Design the upper of two reciprocating blades that shear shrubs to a ball. The shear plane is an arc of 353 mm radius; measure angles from its crown toward the tip. Cut from the crown to 85°, in both sweep directions. The head sweeps about a vertical axis that crosses the arc at 3.1°, 30.5 mm to one side (−x) of your middle line; your teeth must reach it, or a tuft stays on the ball's crown.

A backing bar lies outside you, 1.6 mm beyond the shear plane. Fixed 8 mm bushes hold the blades at 3, 15.75, 28.5, 41.25, 54, 66, 78 and 84.5°. A drive stud with a 6 mm shank stands at −8.2° at the tipward end of a 16 mm stroke; its tail is riveted from the shear side, where nothing may protrude. The other blade moves equally and oppositely. The root runs in a channel 25 mm wide.

Stems are up to 10 mm. The drive peaks at 375 N. The blades are also flexed to a radius of about 220 mm, which makes them slip along the bar. 150 a year, in wet sap.

The gap under the bar leaves room for 1.5 mm strip. I use hardened spring steel, laser-cut flat and then rolled. Flexing it to 220 mm costs 206,000 × 0.75 × (1/220 − 1/354) = 266 N/mm².

Both edges carry teeth, 64 mm across, on a 22 mm spine that fits the root's channel. The blades pass each other by 32 mm, so I set the pitch at 5.1°, or 31.4 mm, and each tooth sweeps a whole gap. Gaps open from 13 mm at the root to 24 mm, which admits a 10 mm stem. The two edges are staggered by half a pitch. Each reaches 32 mm from the middle line, so the one toward the sweep axis passes it by 1.5 mm.

Eight slots, 35 × 8.4 mm, run on the bushes. The stroke uses 16 of their 27 mm of travel, and the rest is for slip. Beside a slot, 375 N on 20 mm² is only 18 N/mm².

The flanks are ground at 45°, away from the shear face, leaving a land that grows from 0.46 mm at the root to 0.6 mm at the tooth's end, as the arc curves away from the flat bevel. The stud's hole is countersunk on the shear side, so the rivet finishes flush.

The part in CadQuery (millimetres):

```python
"""Upper blade, at the tipward end of its stroke. The origin is the arc's centre; x runs across the blade, the crown is at +z, and the tip lies toward -y."""

import math
import cadquery as cq

ARC_R = 353
BLADE_T, BLADE_GAP, SPINE_W, TEETH_W, BLADE_TIP = 1.5, 0.03, 22, 64, 91.5
TOOTH_STEP, FIRST_TOOTH, TEETH = 5.1, 0, 18  # the -x edge's second gap spans the axis that the head sweeps about, and closes the ball's crown
GULLET_ROOT, GULLET_MOUTH, BEVEL, LAND, RUN_OUT = 13, 24, 45, 0.4, 1
BOLTED_GUIDES, STAY_GUIDE = (3, 28.5, 54, 78, 84.5), 3
TAPPED_GUIDES = tuple((a + b) / 2 for a, b in zip(BOLTED_GUIDES, BOLTED_GUIDES[1 : STAY_GUIDE + 1]))  # screwed into the bar from below
GUIDES = BOLTED_GUIDES + TAPPED_GUIDES
SLOT_W = 8.4
SLOT_L = 35
STUD_SHANK = 6
STUD_HEAD = 7.6
ROOT_PAST = 8
CASE_TILT, CASE_ARC = 6, (-100, -352.2)
THROW = 8
ROD_L = 78
ROD_T = 4
ROD_Z = 3.7
BALL_RISE = ROD_Z + ROD_T / 2  # each stud's ball lies in the middle of its rod's eye
HALF_STROKE = math.degrees(THROW / ARC_R)


def stud_angle(way):
    """Where the drive stud of the upper (1) or lower (-1) blade stands at dead centre."""
    return math.degrees(math.asin((CASE_ARC[0] + ROD_L + way * THROW) / (ARC_R + way * BALL_RISE))) - CASE_TILT


def sector(inner, outer, start, end, x=0):
    """Part of a ring about x, between two angles from its crown."""

    def at(r, angle):
        a = math.radians(90 + angle)
        return r * math.cos(a), r * math.sin(a)

    middle = (start + end) / 2
    return (
        cq.Workplane("YZ", origin=(x, 0, 0))
        .moveTo(*at(inner, start))
        .threePointArc(at(inner, middle), at(inner, end))
        .lineTo(*at(outer, end))
        .threePointArc(at(outer, middle), at(outer, start))
        .close()
    )


def around(shape, angles):
    """Copies of a shape at the crown, turned about x to each angle."""
    return cq.Workplane().newObject([shape.moved(cq.Location((0, 0, 0), (1, 0, 0), a)) for a in angles])


def gullets(side):
    """Angles of the gaps on one edge of a blade; the two edges are staggered."""
    return [FIRST_TOOTH + (k - 0.5 + (side > 0) / 2) * TOOTH_STEP for k in range(TEETH + 1 - (side > 0))]


def gullet(side, past=3):
    """A gap's edge in plan, from mouth to mouth."""
    root, mouth = SPINE_W / 2, TEETH_W / 2 + past
    wide = GULLET_MOUTH + past * (GULLET_MOUTH - GULLET_ROOT) / (TEETH_W / 2 - root)
    return [(side * mouth, -wide / 2), (side * root, -GULLET_ROOT / 2), (side * root, GULLET_ROOT / 2), (side * mouth, wide / 2)]


def bevels(way):
    """Each kind of cutting flank: its angles on the arc and, at the crown, the root of its edge, and the ways along the edge, into the tooth and away from the shear face."""
    found = []
    for side in (-1, 1):
        for angles, (root, mouth) in ((gullets(side)[1:], gullet(side)[2:]), (gullets(side)[:-1], gullet(side)[1::-1])):
            along = (cq.Vector(*mouth, 0) - cq.Vector(*root, 0)).normalized()
            into = cq.Vector(-along.y, along.x, 0) * math.copysign(1, along.x * root[1])
            start = cq.Vector(*root, ARC_R + way * (BLADE_GAP + LAND)) + along * RUN_OUT
            found.append((angles, start, along, into, cq.Vector(0, 0, way)))
    return found


way = 1

shear, back = ARC_R + way * BLADE_GAP, ARC_R + way * (BLADE_GAP + BLADE_T)
inner, outer = sorted((shear, back))
strip = sector(inner, outer, stud_angle(way) - math.degrees(ROOT_PAST / ARC_R), BLADE_TIP, -SPINE_W / 2).extrude(SPINE_W)

through = cq.Workplane("XY", origin=(0, 0, ARC_R - 2 * BLADE_T))
for side in (-1, 1):
    strip = strip.union(sector(inner, outer, gullets(side)[0], gullets(side)[-1]).extrude(side * TEETH_W / 2))
    gap = through.polyline(gullet(side)).close().extrude(4 * BLADE_T, combine=False)
    strip = strip.cut(around(gap.val(), gullets(side)))

rise = 1.5 * BLADE_T
for angles, root, along, into, away in bevels(way):
    points = [root + (into * (1 / math.tan(math.radians(BEVEL))) + away) * h for h in (-LAND / 2, rise)]
    points.append(root + away * rise - into)
    profile = cq.Face.makeFromWires(cq.Wire.makePolygon(points, close=True))
    wedge = cq.Solid.extrudeLinear(profile, along * (TEETH_W / 2))
    strip = strip.cut(around(wedge, angles))

slot = (
    cq.Workplane("XY", origin=(0, 0, ARC_R - 2 * BLADE_T))
    .slot2D(SLOT_L, SLOT_W, 90)
    .extrude(4 * BLADE_T)
)
strip = strip.cut(around(slot.val(), [a + way * HALF_STROKE for a in GUIDES]))

# the stud's countersunk hole, open toward the shear face
shank, head = STUD_SHANK / 2, STUD_HEAD / 2 + 0.1
stud = (
    cq.Workplane("XZ", origin=(0, 0, shear))
    .polyline(
        [
            (0, -way * BLADE_T),
            (head, -way * BLADE_T),
            (head, 0),
            (shank, way * (head - shank)),
            (shank, way * 2 * BLADE_T),
            (0, way * 2 * BLADE_T),
        ]
    )
    .close()
    .revolve(360, (0, 0, 0), (0, 1, 0))
)
strip = strip.cut(around(stud.val(), [stud_angle(way)]))

result = strip
```
